This plate is the upright face of a stacker's lifting carriage. It ties the two forks to the cheeks that carry the mast rollers, and holds the sensors that look at the pallet. y is from the centre, z above the floor with the forks down, in mm.

- Fork tops at z = 90. Fork uprights, 20 thick, are welded to the back at y = ±(108 to 128) and ±(252 to 272), up to z = 280.
- Side bars' inner faces: y = ±272.
- Roller cheeks on the back: y = ±(204 to 219).
- Gussets on the back, 20 thick, against the inner fork uprights: y = ±(88 to 108), up to z = 300.
- Heel blocks on the back, 40 deep, between the uprights of each fork and under the roller cheek: y = ±(128 to 252), z = 90 to 115.
- Cross bars on the back: z = 300 to 320, and 478 to 490 at the top edge.
- Below z = 90 the space between the forks is y = ±88.
- Camera on the back: 30 lens at z = 175, M5 screws at z = 127 and 223, all at y = 0.
- Two M18 x 1 sensors at y = ±35, z = 70.
- Load: 1400 kg, 600 ahead. 200 a year.

The load brings 13.7 kN x 0.6 m = 8.2 kN m. It enters by four fork uprights and leaves by two roller cheeks that stand between them. The plate doesn't carry it sideways alone over the gaps of 33 and 76 mm. At the foot the heel blocks bridge both gaps: each has 25 x 40³ / 12 = 133000 mm4, against 95 x 12³ / 12 = 13700 mm4 for the plate over half an upright's height. Higher up, the gussets and side bars lead the pull to the cross bars. The plate ties all of these together, so it has to be one stiff, weldable piece. I use 12 mm S355, laser cut, then drilled and tapped in a jig.

It is 544 wide, to meet both side bars, and runs from the fork tops at z = 90 to 490. Between the forks a tongue 114 wide goes down to z = 50 for the two sensors. It leaves 11 mm of steel below their threads and 31 to the forks' inner plates. At 12 thick the plate takes the M5 and M18 threads itself, with no welded nuts.

The camera looks through a 36 hole, 3 clear of its lens all round. A window of 260 x 95 with 20 corners lies between the cross bars, clear of both welds.

The part in build123d (millimetres):

```python
"""Carriage plate, lying flat: x is the carriage's y, y is its height z above the floor, and z runs from the front face at 0 to the back at 12."""

import math
from build123d import *

SIDES = (-1, 1)
LEG_Y = 190
FORK_W = 180
FORK_Z = (26, 90)
FORK_T = 8
FORK_INSIDE = FORK_W / 2 - FORK_T
HEEL_Y = (LEG_Y - FORK_INSIDE, LEG_Y + FORK_INSIDE)
CARRIAGE_T = 12
CARRIAGE_TOP = 490
HEEL_SENSOR_Y = 35
HEEL_SENSOR_Z = 70
UNITS = {"Traction controller": ("panel", (-270, 745), (150, 160, 70)), "Steering controller": ("panel", (-125, 750), (105, 130, 50)), "Pump controller": ("panel", (-5, 750), (105, 130, 55)),
         "Main contactor-1": ("panel", (-263, 585), (56, 84, 62)), "Main contactor-2": ("panel", (-337, 585), (56, 84, 62)), "Fuse holder": ("panel", (-190, 588), (36, 90, 34)),
         "Charge contactor": ("panel", (-337, 460), (56, 84, 62)), "Charge fuse": ("panel", (-278, 457), (36, 90, 34)), "Control fuse": ("panel", (-232, 460), (36, 90, 34)),
         "Key relay": ("panel", (-190, 460), (36, 90, 34)), "Steering fuse": ("panel", (-60, 460), (36, 90, 34)), "Safety terminal": ("panel", (5, 585), (126, 90, 30)),
         "Horn": ("panel", (20, 460), (70, 90, 32)), "Safety controller": ("box", (450, 770), (130, 120, 60)), "Motion controller": ("box", (460, 620), (130, 110, 48)),
         "DC converter": ("box", (225, 720), (70, 120, 42)), "Circuit breaker": ("box", (315, 695), (70, 80, 30)),
         "Computer": ("module", (60, 1590), (230, 190, 85)), "Network switch": ("module", (-160, 1610), (100, 140, 48)),
         "Radio": ("belly", (385, 20), (90, 130, 60)), "Navigation camera": ("roof", (400, 0), (80, 130, 120)), "Height encoder": ("wall", (60, 95), (80, 110, 88)),
         "Pallet camera": ("carriage", (0, 175), (70, 110, 40))}
CUT, FAR = Mode.SUBTRACT, 3000
XY = Plane.XY


def corners(points):
    """Each corner of a polygon as its point, radius, the ways to its neighbours and the angle between these."""
    for before, here, after in zip([points[-1], *points], points, [*points[1:], points[0]]):
        p = Vector(*here[:2])
        u, v = (Vector(*before[:2]) - p).normalized(), (Vector(*after[:2]) - p).normalized()
        yield p, here[2] if len(here) > 2 else 0, u, v, math.acos(max(-1, min(1, u.dot(v))))


def outline(*points):
    """A face from corners (x, y) or (x, y, radius)."""
    runs = []
    for p, r, u, v, angle in corners(points):
        reach = r / math.tan(angle / 2) if r else 0
        runs.append((p + u * reach, r and p + (u + v).normalized() * (r / math.sin(angle / 2) - r), p + v * reach))
    edges = []
    for (a, mid, b), following in zip(runs, runs[1:] + runs[:1]):
        if isinstance(mid, Vector):
            edges.append(Edge.make_three_point_arc(a, mid, b))
        if (following[0] - b).length > 1e-6:
            edges.append(Edge.make_line(b, following[0]))
    return Face(Wire(edges))


def frame(xs, ys, r=0):
    return [(xs[0], ys[0], r), (xs[1], ys[0], r), (xs[1], ys[1], r), (xs[0], ys[1], r)]


def rect(xs, ys, r=0):
    return outline(*frame(sorted(xs), sorted(ys), r))


def mirrored(half):
    """An outline symmetric about x = 0, from its right half."""
    return outline(*half, *[(-p[0], *p[1:]) for p in reversed(half)])


def pad(face, a, b, on=XY, mode=Mode.ADD):
    extrude(on.offset(a) * face, b - a, dir=on.z_dir, mode=mode)


def cut(face, a=-FAR, b=FAR, on=XY):
    pad(face, a, b, on, CUT)


def rod(d, a, b, at=((0, 0),), on=XY, mode=Mode.ADD):
    with Locations(*[on.location * Pos(u, v, (a + b) / 2) for u, v in at]):
        Cylinder(d / 2, abs(b - a), mode=mode)


def drill(d, at=((0, 0),), a=-FAR, b=FAR, on=XY):
    rod(d, a, b, at, on, CUT)


def unit_holes(name):
    """Where a bought unit's screws stand on its face."""
    _, (u, v), (w, h, _) = UNITS[name]
    return [(u + a * (w / 2 - 10), v + b * (h / 2 - 7)) for a in (SIDES if w > 120 else (0,)) for b in SIDES]


def holes_on(face):
    return [p for name, unit in UNITS.items() if unit[0] == face for p in unit_holes(name)]


with BuildPart() as plate:
    tongue = (HEEL_SENSOR_Y + 22, HEEL_SENSOR_Z - 20)
    pad(mirrored([(*tongue, 10), (tongue[0], FORK_Z[1], 6), (HEEL_Y[1], FORK_Z[1]), (HEEL_Y[1], CARRIAGE_TOP)]), 0, CARRIAGE_T)
    cut(rect((-130, 130), (345, 440), 20))
    drill(36, [UNITS["Pallet camera"][1]])
    drill(5, holes_on("carriage"))
    drill(18, [(s * HEEL_SENSOR_Y, HEEL_SENSOR_Z) for s in SIDES])

result = plate.part
```
